A hinged door over a servo driver's mains and motor terminals, opened by hand when wiring. Millimetres from the driver's left front bottom corner: x right, y back, z up.
- Recess in the driver's front: x = 24.2 to 53.4, z = 16.4 to 114, 9.7 deep, open to the left for the wires.
- Upright hinge axis at x = 51.1, y = 2.1. The recess's end walls, 2 thick, have slots for two steel pins, 2 x 6. The slots are open at the back; a ledge at each end wall, 3 wide, reaches forward to y = 4.3 and keeps the hinge from moving back. Opens 95°.
- Those walls have notches for catches at x = 28.6, 4 wide and 1.1 deep, starting at y = 6.6.
- Nine terminals, 9.525 apart, the lowest at z = 27.2. Barriers between them reach forward to y = 2.6. A wire leaves each terminal to the left.
- Flush with the front when shut, and no rattle.
- Covers 311 V; must not feed a flame.
- 20,000 a year.

Catches that flex at every wiring job want a tough plastic, so the door is moulded in polycarbonate, V0.

The plate is 1.6 mm thick, which leaves 1 mm to the barriers, and 97 mm tall, with 0.3 mm free at each end of the recess. Along the hinge it thickens into a 4.2 mm bead, kept only as a knuckle at each end. Each knuckle holds 3.7 mm of its pin, and the rest turns in the recess's wall.

Two tongues, 1 mm thick at the root and 8 mm long, carry noses 5.4 mm from the plate, which reach 0.47 mm into the notches: 0.4 mm, and the 0.07 mm by which the recess's end walls lean in there for draft. Bending strain is 1.5 × 1 × 0.47 / 5.4² = 2.4 %, about the most that polycarbonate takes repeatedly; at 1.15 mm thick it would be 2.8 %. The noses are ramped both ways, so the door shuts with a push and opens with a pull.

Two feet near the free edge stand on the recess's floor and stop the plate from being pressed in. They lie midway between terminals, so they miss the wires.

The noses also keep the shut door from rattling: with its feet on the floor, their ramps press on the notches' front edges and hold the tongues bent by about 0.2 mm. Noses 0.4 mm further from the plate would stand about 0.2 mm off those edges and leave the door loose. While it is shut, the tongues stay strained by 1.5 × 1 × 0.2 / 5² = 1.2 %; polycarbonate slowly loses part of that pressure, but not all of it. Strain that lasts can also craze it, sooner where oil or solvent gets at it, so keep some of the first moulded doors shut for a few weeks, warm and lightly oiled, and look for cracks at the tongues' roots. If there are any, noses 0.1 mm further from the plate halve this strain and still press.

CAD program (build123d, mm):

```python
"""Terminal cover."""

import math
from build123d import *

HIGH = 203
WALL = 2
SPLIT_X = 24.2
RECESS = 9.7  # depth of the port and terminal recesses
TERMINAL_Z = (16.4, 114)
LID_PIVOT = (9.5, 198)
FLAP_T = 1.6
FLAP_PIVOT = (51.1, 2.1)
FLAP_PIN_D = 2
FLAP_PIN_L = 6
PLAY = 0.3
CATCH_X, CATCH_W, CATCH_T, CATCH_IN, CATCH_Y, CATCH_END, CATCH_DEPTH = 28.6, 3, 1, 1.6, 7.7, 9.5, 0.4  # the terminal cover's two catches
CATCH_RAMP = 25
POLE_PITCH = 9.525
POLE_COUNT = 9
UP = (Align.CENTER, Align.CENTER, Align.MIN)


def span(middle, size):
    return middle - size / 2, middle + size / 2


def block(x, y, z, pull="z", draft=0, radius=0):
    """A block over three spans. With draft it narrows from the first end of the span named by pull to the second."""
    spans, k = (x, y, z), "xyz".index(pull)
    across, along, rise = spans[(k + 1) % 3], spans[(k + 2) % 3], spans[k][1] - spans[k][0]
    origin = [spans[k][0] if i == k else sum(s) / 2 for i, s in enumerate(spans)]
    plane = Plane(origin, [i == (k + 1) % 3 for i in range(3)], [math.copysign(i == k, rise) for i in range(3)])
    with BuildPart() as body:
        with BuildSketch(plane) as foot:
            Rectangle(abs(across[1] - across[0]), abs(along[1] - along[0]))
            if radius:
                fillet(foot.vertices(), radius)
        extrude(amount=abs(rise), taper=draft)
    return body.part


def peg(at, way, d, length, draft=0):
    """A round post or hole from a point along a direction, which narrows by its draft."""
    with BuildPart() as body:
        with Locations(Plane(at, z_dir=way).location):
            if draft:
                Cone(d / 2, d / 2 - length * math.tan(math.radians(draft)), length, align=UP)
            else:
                Cylinder(d / 2, length, align=UP)
    return body.part


KNUCKLE_R = HIGH - LID_PIVOT[1] - 0.1
KNUCKLE_DEPTH = LID_PIVOT[0] + KNUCKLE_R + 0.8


def flap_hollow():
    """What is taken out of the hinge's bead between the two knuckles."""
    (px, py), z = FLAP_PIVOT, (TERMINAL_Z[0] + PLAY + 5, TERMINAL_Z[1] - PLAY - 5)
    return [block((px - 2 * py, px + 0.6), (KNUCKLE_DEPTH, FLAP_T), z, "y", 1), block((px, px + 2 * py), (py, KNUCKLE_DEPTH), z)]


FLAP_PINS = [((*FLAP_PIVOT, z - way * WALL), (0, 0, way)) for z, way in zip(TERMINAL_Z, (1, -1))]


def flap_pin_seats():
    return [peg(at, way, FLAP_PIN_D - 0.01, FLAP_PIN_L) for at, way in FLAP_PINS]


(px, py), low, high = FLAP_PIVOT, TERMINAL_Z[0] + PLAY, TERMINAL_Z[1] - PLAY
with BuildPart() as cover:
    add(block((SPLIT_X + PLAY, px), (FLAP_T, 0), (low, high), "y", 1))
    add(peg((px, py, low), (0, 0, 1), 2 * py, high - low))
    add(flap_hollow(), mode=Mode.SUBTRACT)
    add(flap_pin_seats(), mode=Mode.SUBTRACT)
    add([block((SPLIT_X + 1.2, SPLIT_X + 4.2), (FLAP_T - 0.2, RECESS), span(z, 1.4), "y", 1) for z in span((low + high) / 2, (POLE_COUNT - 2) * POLE_PITCH)])  # its feet, between the wires
    for wall, way in zip(TERMINAL_Z, (1, -1)):  # two springy tongues, each with a nose that is ramped both ways and presses on its notch's front edge
        root, nose, crest, end = wall + way * CATCH_IN, wall - way * CATCH_DEPTH, CATCH_Y - 0.6, CATCH_END - 0.05
        tip = nose + way * (end - crest) * math.tan(math.radians(CATCH_RAMP))
        add(block(span(CATCH_X, CATCH_W), (FLAP_T - 0.2, CATCH_END), span(root, CATCH_T), "y", 0.6))
        with BuildSketch(Plane.YZ.offset(CATCH_X)):
            Polygon(*[(CATCH_Y - 3, root), (CATCH_Y - 0.8, nose), (crest, nose), (end, tip), (end, root)][::way], align=None)
        extrude(amount=CATCH_W / 2 - 0.2, both=True)

result = cover.part
```
